On a small solar robot, a flat post holds up the solar panel. This piece joins the post's upper end to the adhesive pad under the panel.

Origin at the post's centre, x across, y rearward:
- Post end below: 15 × 3 mm, with two tabs at x = ±5.5, each 4 × 3 mm and 2.75 mm long. An M2 screw comes down between them into the post.
- Pad above: 38 mm along x, 28 mm along y, centred, with a hole for the screw's head. It needs full support.
- The panel spans x = ±35 and y = −49.5 to +32.5. Stay hidden beneath it.
- Worst load: a hand pressing 15 N on the panel's front edge, 0.74 N m about x.
- Outdoors in full sun, dry.
- Pupils assemble it with a screwdriver.
- Quantity: 10,000 a year.

The brief asks for a flat seat with two slots and a hole. It is laser cut from 3 mm acrylic sheet, which needs no mould and stands up to sunlight.

At 42 × 32 mm it supports the whole pad with 2 mm to spare all round, and stays well inside the panel's outline. The thickness of 3 mm takes the 2.75 mm tabs without letting them touch the pad.

The weakest section runs through the slots and the screw hole, where 31.2 mm of width is left: 743 N mm / (31.2 × 3² / 6) = 16 MPa, which acrylic bears.

The joint to the post sets the size of the slots. As the piece tips, the roots of the post's two tabs bear the load. On a 3 mm post they see 743 N mm / (2 × 4 × 3² / 6) = 62 MPa, and more in their sharp corners; about 10 N on the panel's front edge cracks such a post, a third short of the 15 N. The post's designer is therefore asked for 5 mm sheet, which brings the tabs down to 743 N mm / (2 × 4 × 5² / 6) = 22 MPa and raises the cracking load to about 10 N × 5² / 3² = 28 N. The slots here are 5.25 mm along y to suit, and the designer of the robot's plate is asked for the same, in place of 3.25 mm, for the tabs at the post's foot. This piece must not be made before the post has changed: on 3 mm tabs its slots would leave 2.25 mm of play along y.

The slots are 0.25 mm larger than the tabs each way, so that a pupil can push the piece on by hand. The tabs then stop it turning, and a single M2 screw through a 2.3 mm hole holds it down. The corners have a 1 mm radius.

The model, in build123d:

```python
"""Stand top."""

from build123d import *

HOLE = {2: 2.3, 2.5: 2.8, 3: 3.2}
SHEET = 3
POST_W, POST_T = 15, 5  # in 3 mm sheet the post's tabs would crack
TAB_W, CUT_PLAY = 4, 0.25
TAB_X = (POST_W - TAB_W) / 2
TOP_W, TOP_L, TOP_R = 42, 32, 1


def post_seat():
    """The post's screw hole, and the slots for its tabs."""
    with BuildSketch() as seat:
        Circle(HOLE[2] / 2)
        with GridLocations(2 * TAB_X, 0, 2, 1):
            Rectangle(TAB_W + CUT_PLAY, POST_T + CUT_PLAY)
    return seat.sketch


with BuildPart() as part:
    with BuildSketch():
        RectangleRounded(TOP_W, TOP_L, TOP_R)
        add(post_seat(), mode=Mode.SUBTRACT)
    extrude(amount=SHEET)

result = part.part
```
